Under the folded stainless skin of a cart's worktop, something flat must back the 0.5 mm sheet, which is bonded to it, and carry up to 1,000 N over the gaps of a wooden frame below; the largest gap is 353 x 355 mm. The skin's hemmed edges leave an opening of 931 x 476 mm and are 30 mm deep inside; the frame is 22 mm thick, and it, not the sheet's edge, must rest on the cart. From the worktop's centre, the points of 4 mm screws come up 3 mm above the frame at x = -264.5, 53.5 and 441.5 mm, y = ±90 mm. The cart lives outdoors, and 3,000 are built a year.

Frame and core together must be deeper than the 30 mm skirt, so the core needs more than 8 mm. The next stock thickness of plywood, 9 mm, gives 31 mm and holds the hem 1 mm clear of the cart.

Taken as a strip over the largest gap, supported on two sides only, it sees 1,000 x 353 / 4 / (355 x 9² / 6) = 18 N/mm². The gap's other two sides and the bonded skin relieve it.

Exterior plywood also stays flat and keeps its size. A solid board 475 mm wide would swell by 14 mm and burst the hems. At 930 x 475 mm the core drops in with 0.5 mm on each side.

Six pilot holes, 3.5 mm deep, take the screw points and leave 5.5 mm under the skin. The panel is sawn and bored.

CAD program (FreeCAD, mm):

```python
"""Top core."""

import FreeCAD as App
import Part
from FreeCAD import Vector

FRAME_W, POST_T = 35, 22  # 22 x 35 in the body
PLAY = 0.5
BODY_W, BODY_D, OPENING = 750, 430, 340
LEFT_X, DIVIDER_X, END_X = POST_T / 2, 1.5 * POST_T + OPENING, BODY_W - POST_T / 2
SPAN = BODY_D - 2 * FRAME_W  # between front and rear posts
TOP_W = 935
TOP_D = 480
OVERHANG = 170
SKIN_T = 0.5
SKIN_R = 0.5
CORE_T = 9
FOLD_R = SKIN_R + SKIN_T
TOP_X = TOP_W / 2 - OVERHANG
CORE_W, CORE_D = (size - 2 * (2 * FOLD_R + PLAY) for size in (TOP_W, TOP_D))  # between the hems
PILOT = 2.6
TOP_SCREW_XS = (LEFT_X + POST_T, DIVIDER_X - POST_T, END_X)
TOP_SCREW_L = 60
PILOT_DEPTH = TOP_SCREW_L + PLAY - FRAME_W - POST_T  # what is left above the cart's cleats and end top rail (35 deep) and the worktop's frame (22 thick)

# Pilot holes in the underside
pilots = [
    Part.makeCylinder(PILOT / 2, PILOT_DEPTH, Vector(x - TOP_X, y, -CORE_T / 2))
    for x in TOP_SCREW_XS
    for y in (-SPAN / 4, SPAN / 4)
]

core = Part.makeBox(CORE_W, CORE_D, CORE_T, Vector(-CORE_W / 2, -CORE_D / 2, -CORE_T / 2))
result = core.cut(pilots)
Part.show(result)
```
